Two plates of a small quadcopter are held apart by four of these spacers, with a nylon body caught between them. 8,000 a year are needed.

Measured upward from the lower plate's top face:
- The upper plate's underside is at 23.0 mm.
- Just below it lies a nylon shelf, 21.5 to 23.0 mm, with a 3.6 mm hole on the spacer's axis and a 5.8 mm round boss about it.
- An M2 screw enters from each end, up to 5 mm deep.

The screws' clamping force must not pass through the nylon, yet the shelf may not rattle. The lower plate carries about 40 g of equipment, so a 10 g stop adds only 4 N over all four; tightening the screws is the real load.

Screw tension governs, so the metal has to run from plate to plate. I turn the spacer from 6061-T6, 23.0 mm long and 5 mm in diameter, and step its upper end down to 3.5 mm to pass the shelf's hole.

The step is 1.46 mm long against a 1.5 mm shelf. The end face lands on the upper plate while the shoulder nips the nylon by 0.04 mm: enough to stop a rattle if the shelf is true to size, and the screw can squeeze it no further. But moulded nylon this thick commonly varies by 0.05 mm either way, and a 1.45 mm shelf would sit 0.01 mm loose. So before the spacers are turned, the shelf must be measured on a batch of moulded bodies, and the step made 0.04 mm shorter than the thinnest, within 0.01 mm. No shelf may be over 0.03 mm thicker than the thinnest, which one mould, run steadily, can hold; the nip then stays within 0.08 mm. A shelf 0.1 mm thicker would be squeezed by 0.14 mm, and could hold the end face off the plate and take the screw's force itself, so such bodies must be kept out. Round the M2 thread the thin end keeps a 0.75 mm wall.

Both ends are tapped 6 mm deep and drilled to 7.2 mm, so a 5 mm screw never bottoms, and 8 mm of solid metal remains between the holes. Ends and shoulder edge are plain turned faces, with 0.2 mm chamfers at the ends.

The part in FreeCAD (millimetres):

```python
"""Standoff."""

import FreeCAD as App
import Part
from FreeCAD import Vector

PLATE_Z = 30
RIM_Z = 7
SHELF_Z = 28.5
STANDOFF_D, STANDOFF_THREAD, STANDOFF_DRILLED = 5, 6, 7.2
POST_SPIGOT_D, SHELF_NIP = 3.5, 0.04  # a standoff's spigot meets the plate, so the screw's force passes by the nylon, and its shoulder only nips it


def outline(corners):
    """A face within corners (x, z) on the XZ plane."""
    points = [Vector(x, 0, z) for x, z in corners]
    return Part.Face(Part.makePolygon(points + points[:1]))


def spacer_profile(d, length, spigot=0):
    """Radius and z along a round spacer with chamfered ends; spigot is the length of a thinner upper end."""
    end = POST_SPIGOT_D / 2 if spigot else d / 2
    shoulder = [(d / 2, length - spigot), (end, length - spigot)] if spigot else []
    return [(d / 2 - 0.2, 0), (d / 2, 0.2), *shoulder, (end, length - 0.2), (end - 0.2, length)]


STANDOFF = spacer_profile(STANDOFF_D, PLATE_Z - RIM_Z, PLATE_Z - SHELF_Z - SHELF_NIP)


def tapped_hole(d, thread, drilled):
    """A blind tapped hole from z = 0 upward, with the drill's point."""
    core = {2: 0.8, 1.6: 0.625}[d]
    face = outline([(0, 0), (d / 2, 0), (d / 2, thread), (core, thread), (core, drilled), (0, drilled + 0.36 * core)])
    return face.revolve(Vector(0, 0, 0), Vector(0, 0, 1), 360)


profile = STANDOFF

length = profile[-1][1]
rod = outline([(0, 0), *profile, (0, length)]).revolve(Vector(0, 0, 0), Vector(0, 0, 1), 360)
lower = tapped_hole(2, STANDOFF_THREAD, STANDOFF_DRILLED)
upper = lower.transformed(App.Placement(Vector(0, 0, length), App.Rotation(Vector(1, 0, 0), 180)).toMatrix())

result = rod.cut(lower).cut(upper)
Part.show(result)
```
